- The dark front of a toy robot's face. Two lit eyes show through it; with the lamps off, nothing behind should show.
- Datum: point between the eyes on the front of the black carrier behind it. Distances run forward.
- Carrier: flat at 0 round its edge, where this part is joined to it for good. A step 0.5 high, set in 1.5 mm from the edge, locates it.
- Opening in the surrounding rim: a rounded outline, 80.3 x 56.3 at the back, slightly wider to the front. The rim's front edge lies at 5.8 and must protect the face.
- Eye tubes: 16.5 across, at 25 mm to each side, ending at 1.6. They must not touch this part, or they would keep it off its joint.
- Handled by children, dropped from 0.8 m. 200,000 a year.

The face must pass light and take knocks, so it is a clear grade of ABS with a smoked tint: dark when the lamps are off, bright over the eyes when they are on. It is injection moulded, with both sides of the window polished.

The front is a shallow dome of 300 mm radius. Its highest point lies at 5.4, so the rim stands 0.4 mm proud and takes the scratches. The window is 1.7 mm thick.

A skirt about 1.4 mm thick runs round the edge, back to the carrier, and is welded there. The dome is lowest towards the sides, so the tubes' outer edges come closest. They clear the inside by about 0.25 mm, and the plate lands on its skirt alone.

At the back the skirt measures 80.1 x 56.1, with 0.1 mm to the rim all round, and it narrows slightly to the front so that it leaves the mould. The gate is on the skirt, where the rim hides it.

The model, in CadQuery:

```python
"""Faceplate. The origin lies 28.2 behind the brief's datum, so the carrier's flat edge is at y = -28.2; y runs backward and z up."""

import cadquery as cq

RIGHT = cq.Vector(1, 0, 0)
BACK = cq.Vector(0, 1, 0)
FACE = ((0, -28.5), (10, -28.4), (19, -28.2), (26, -27.7), (30.5, -26.7), (34.2, -24.6), (37, -21), (39, -15), (40, -6.5), (39.8, 2), (39, 11.5),
        (38, 17), (36.8, 20.7), (35, 23.2), (32.3, 24.9), (28, 26), (20, 26.9), (10, 27.4), (0, 27.5))
RIM_FRONT = -34
PLATE_APEX, PLATE_R, PLATE_WALL = -33.6, 300, 1.7
BAFFLE_FRONT = -28.2


def stations(half):
    """Points round a symmetric outline in the xz plane, each with its outward normal."""
    curve = cq.Edge.makeSpline([cq.Vector(x, 0, z) for x, z in half], tangents=[RIGHT, -RIGHT])
    right = [(curve.positionAt(k / 24), BACK.cross(curve.tangentAt(k / 24))) for k in range(25)]
    return right + [tuple(cq.Vector(-v.x, 0, v.z) for v in station) for station in right[-2:0:-1]]


def loop(points):
    way = (points[1] - points[-1]) * 0.5
    edge = cq.Edge.makeSpline([*points, points[0]], tangents=[way, way], parameters=list(range(len(points) + 1)), scale=False)
    return cq.Wire.assembleEdges([edge])


def outline(half, y, grow=0):
    return loop([point + normal * grow + BACK * y for point, normal in stations(half)])


def stack(half, *levels):
    """A solid through an outline that is grown by so much at each (y, grow)."""
    return cq.Workplane(obj=cq.Solid.makeLoft([outline(half, y, grow) for y, grow in levels], True))


def face_dome(inset=0):
    return cq.Workplane("XY", origin=(0, PLATE_APEX + PLATE_R, 0)).sphere(PLATE_R - inset)


room = stack(FACE, (RIM_FRONT - 1, -1.5), (BAFFLE_FRONT + 1, -1.3)).intersect(face_dome(PLATE_WALL))
plate = (
    stack(FACE, (RIM_FRONT - 1, -0.1), (BAFFLE_FRONT, 0.05))
    .intersect(face_dome())
    .cut(room)
)

result = plate
```
